Two of a robot's wrist motors are the same type but drive different wheels. I want one pinion that suits both positions, 400 a year in all.

Datum: the motor's mounting face, distances forward. The motor has a hollow shaft, 22 mm outside, that ends at 24 mm. Its bore is 11.975 mm, with a keyway for a 4 × 4 × 16 key. Motor and pinion go in together through a 25 mm hole in the gear case wall.

Both wheels have module 1 and 20° teeth:
- Position A: 145 teeth, from 38 to 50 mm, on an axis 81 mm away.
- Position B: 119 teeth, from 52 to 64 mm, on an axis 68 mm away.

In position B another wheel turns across the pinion's end from 67 mm on. Torque is 3.4 N m rated and 8.5 N m at peak, in both directions. The gears run in oil, and the pinion has no bearing of its own.

Both centre distances give the same pinion: 17 teeth, since (17 + 145) / 2 = 81 and (17 + 119) / 2 = 68. One row of teeth from 37 to 65 mm covers either wheel and ends 2 mm short of the wheel in front. One part number then serves both motors.

At 17 teeth the tip is 19 mm across, so the pinion passes the 25 mm hole. The root is only 14.5 mm, too little for a bore and a keyway. The pinion therefore has a solid 12 mm shank, 24 mm long, which is pressed into the motor's shaft and keyed.

Between shank and teeth is a 14 mm neck. It is thinner than the root, so the hob can run out over it.

I use 16MnCr5, turned, hobbed, case-hardened and ground. At peak the tooth force is 8.5 / 0.0085 = 1.0 kN. Position B overhangs the motor's shaft by 34 mm, which bends the shank with about 210 MPa at its mouth.

The model, in CadQuery:

```python
"""Short pinion. Forward is +z, and the motor's mounting face lies at z = -150."""

import math
import cadquery as cq

EDGE = 0.5  # chamfer of turned edges and seats


def polar(radius, angle, a=0, b=0):
    return a + radius * math.cos(math.radians(angle)), b + radius * math.sin(math.radians(angle))


BACKLASH = 0.1
KEY_4 = (4, 16, 2.5)  # width, length, depth in the shaft
GEAR_CASE_REAR = -125
MOTOR_PLATE_T = 25
MOTOR_FACE = GEAR_CASE_REAR - MOTOR_PLATE_T
SHORT_TEETH = (1, 17, -113, -85)  # module, teeth, z0, z1
PINION_SHANK = 12
PINION_SHOULDER = 14
KEY_MIDDLE = -138


def flank(module, teeth, radius, backlash=BACKLASH):
    """Half of an involute tooth's angle at a radius, in degrees; 20 degree teeth, radial under the base circle."""
    pitch, involute = module * teeth / 2, lambda angle: math.tan(angle) - angle
    base = pitch * math.cos(math.radians(20))
    return math.degrees((math.pi * module / 2 - backlash) / (2 * pitch) + involute(math.radians(20)) - involute(math.acos(min(base / radius, 1))))


def spur_gear(module, teeth, z0, z1):
    """A spur gear with a tooth on +x, whose root lies under the base circle."""
    pitch = module * teeth / 2
    root, tip = pitch - 1.25 * module, pitch + module
    low = pitch * math.cos(math.radians(20))
    middle = (low + tip) / 2

    def spot(radius, k, way):
        return polar(radius, 360 * k / teeth + way * flank(module, teeth, radius))

    outline = cq.Workplane("XY", origin=(0, 0, z0)).moveTo(*spot(root, -1, 1))
    for k in range(teeth):
        outline = (
            outline.lineTo(*spot(root, k, -1))
            .lineTo(*spot(low, k, -1))
            .threePointArc(spot(middle, k, -1), spot(tip, k, -1))
            .lineTo(*spot(tip, k, 1))
            .threePointArc(spot(middle, k, 1), spot(low, k, 1))
            .lineTo(*spot(root, k, 1))
        )
    return outline.close().extrude(z1 - z0)


# Shank and shoulder, with their outer edges chamfered
shank_r, shoulder_r = PINION_SHANK / 2, PINION_SHOULDER / 2
shoulder_z = GEAR_CASE_REAR - 1
teeth_z = SHORT_TEETH[2]
shank = (
    cq.Workplane("XZ")
    .polyline([
        (0, MOTOR_FACE),
        (shank_r - EDGE, MOTOR_FACE),
        (shank_r, MOTOR_FACE + EDGE),
        (shank_r, shoulder_z),
        (shoulder_r - EDGE, shoulder_z),
        (shoulder_r, shoulder_z + EDGE),
        (shoulder_r, teeth_z),
        (0, teeth_z),
    ])
    .close()
    .revolve(360, (0, 0, 0), (0, 1, 0))
)

key_width, key_length, key_depth = KEY_4
keyway = (
    cq.Workplane("YZ", origin=(shank_r, 0, KEY_MIDDLE))
    .slot2D(key_length, key_width, 90)
    .extrude(-key_depth)
)

result = shank.union(spur_gear(*SHORT_TEETH)).cut(keyway)
```
